An armrest sits on its post by a short socket under a steel cross beam. Design the socket's broad wall, which is used at the front and at the back. That is 200 a year.

Zero is the beam's underside, on the post's centreline. The post is an aluminium profile, 80 mm wide and 40 mm deep, and its end butts against the beam. It has T-slots 20 mm either side of centre, and an M8 screw goes into each slot 30 mm down. The socket's narrow walls are 8 mm thick and stand outside this wall's edges; allow the post 0.5 mm of play in width. At the lowest armrest setting another part comes up to 83 mm below the beam.

A user in the sling tips the armrest backward with 410 N·m, and the socket has to pass that into the post. The armrest gets knocked and wiped down.

The user's weight goes straight from the beam into the post's end, so this wall mainly resists tipping. The taller the socket, the smaller the force pair: over 80 mm, 410 N·m is at least 5.1 kN. I use 80 of the 83 mm available.

The plate is 6 mm S355, laser cut and welded along the beam and both narrow walls. It is 80.5 mm wide, which gives the post its 0.5 mm of play.

Two 9 mm holes lie over the T-slots, 50 mm above the lower edge. They let the M8 screws find their nuts after welding has moved things slightly. The lower edge has two notches, 10 mm wide and 11 mm deep, in line with the slots.

Front and back are the same flat piece, so the welder can't mix them up. It is tumbled to take off the burr, then powder coated with the armrest.

CAD program (build123d, mm):

```python
"""Socket face. y = 0 is its lower edge, 80 mm below the beam's underside, and y points up."""

from build123d import *

POST_W = 80
SLOT_X = 20
RING_Z = 992
BEAM_H = 30
BEAM_Z = (RING_Z - BEAM_H / 2, RING_Z + BEAM_H / 2)
SOCKET_H = 80
SOCKET_FACE_T = 6
SOCKET_PLAY = 0.5
SOCKET_SCREW_Z = 947
SOCKET_W = POST_W + SOCKET_PLAY
SOCKET_NOTCH = (10, 11)


def through(points, d, plane=Plane.XY):
    """Holes square to a plane, through the piece in hand."""
    with Locations(*[plane.location * Pos(*p) for p in points]):
        Cylinder(d / 2, 2000, mode=Mode.SUBTRACT)


with BuildPart() as face:
    with BuildSketch():
        Rectangle(SOCKET_W, SOCKET_H, align=(Align.CENTER, Align.MIN))
        with Locations((-SLOT_X, 0), (SLOT_X, 0)):
            RectangleRounded(SOCKET_NOTCH[0], 2 * SOCKET_NOTCH[1], 2, mode=Mode.SUBTRACT)
    extrude(amount=SOCKET_FACE_T)
    through([(s * SLOT_X, SOCKET_SCREW_Z - BEAM_Z[0] + SOCKET_H) for s in (-1, 1)], 9)

result = face.part
```
